For a patient's hand control we need the keys: nine for settings, plus a start and a stop that can be found by feel.

Positions are from the head end of the case (x) and its centre line (y). The case's top is 2.5 mm thick with a 0.5 mm film on it. Its openings are 11.6 x 14.6 mm at x 80, 98, 116 and y -20, 0, 20, and 14.6 x 24.6 mm at x 138, y ±15, with 2.8 mm corners. A circuit board lies 11.1 mm under the top's inner face, with a push switch below each opening. Inside, x 60 to 153 and y ±33 are free.

Hands may be weak or wet, and the control is disinfected daily. Nothing may rattle or fall out, and assembly should need no extra fasteners. 600 a year.

Eleven loose keys would need eleven guides, so I join them on one mat. Silicone is soft under a weak finger, stands disinfectant and closes the openings from inside. It doesn't seal them, as only its posts press it to the case: the control may be wiped with a damp cloth, but not sprayed or dipped. It is pressed in a heated mould, which forms keys, mat and posts together.

The mat is 80 x 62 mm and 1.2 thick, and lies against the inside of the case, so the keys can't be pulled out. Each key is 0.3 mm smaller than its opening all round and stands 2.2 mm proud of the film, with a 0.8 mm rounded edge. Start and stop are 14 x 24 mm, against 11 x 14 for the rest. That tells them from the other keys, but not from each other: with two plain tops, a patient who feels for stop may press start. So the stop key, the one at y 15, has a raised bar in the middle of its top, 12 x 2 mm and 1 mm high, which runs along the key.

The keys are hollow, with 1.2 mm walls, so that they stand over the switches, and a 3 mm top passes on the push. The hollow's roof is 11.1 + 5.2 - 3 = 13.3 mm above the board, so the switches must be 13 mm high, a stock size, which leaves 0.3 mm of play. A 5 mm switch would be out of reach. Four posts near the mat's long edges are 10.4 mm long in a gap of 9.9. The board squeezes them by 0.5 mm and so holds the mat without screws or glue.

The model, in build123d:

```python
"""Keypad. A rubber mat whose hollow keys stand over the board's switches. Heights (z) are from the underside of the case; the top's inner face is at 49.5."""

from build123d import *

HIGH = (Align.CENTER, Align.CENTER, Align.MAX)
BOARD_T = 1.6
CONTROL_H = 52
CONTROL_WALL = 2.5
CONTROL_BOARD_Z = 36.8
KEYS = [*((x, y, 11, 14) for x in (80, 98, 116) for y in (-20, 0, 20)), (138, -15, 14, 24), (138, 15, 14, 24)]  # x, y, length, width; the last two start and stop
MAT_AT, MAT_SIZE, MAT_POSTS = (110, 0), (80, 62), [(x, y) for x in (89, 126) for y in (-28, 28)]
KEY_RISE = 2.2
KEY_WALL = 1.2
KEY_TOP = 3
STOP_BAR = (12, 2, 1)  # length, width, height
MAT_SQUEEZE = 0.5
FILM_T = 0.5
CONTROL_CEILING, CONTROL_BOARD_TOP = CONTROL_H - CONTROL_WALL, CONTROL_BOARD_Z + BOARD_T


def key_windows(z, play):
    with BuildSketch(Plane.XY.offset(z)) as windows:
        for x, y, length, width in KEYS:
            with Locations((x, y)):
                RectangleRounded(length + 2 * play, width + 2 * play, 2.5 + play)
    return windows.sketch


rise = CONTROL_WALL + FILM_T + KEY_RISE
with BuildPart() as mat:
    with BuildSketch(Plane.XY.offset(CONTROL_CEILING)):
        with Locations(MAT_AT):
            RectangleRounded(*MAT_SIZE, 3)
    extrude(amount=-KEY_WALL)
    with Locations(*[(x, y, CONTROL_CEILING - KEY_WALL) for x, y in MAT_POSTS]):  # the board presses the mat into the case
        Cone(1.2, 1.6, CONTROL_CEILING - KEY_WALL - CONTROL_BOARD_TOP + MAT_SQUEEZE, align=HIGH)
    extrude(key_windows(CONTROL_CEILING, 0), rise)
    fillet(mat.edges().group_by(Axis.Z)[-1], 0.8)
    with BuildSketch(Plane.XY.offset(CONTROL_CEILING + rise)):  # the bar tells stop from start by touch
        with Locations(KEYS[-1][:2]):
            SlotOverall(*STOP_BAR[:2], rotation=90)
    extrude(amount=STOP_BAR[2])
    extrude(key_windows(CONTROL_CEILING - KEY_WALL, -KEY_WALL), KEY_WALL + rise - KEY_TOP, mode=Mode.SUBTRACT)

result = mat.part
```
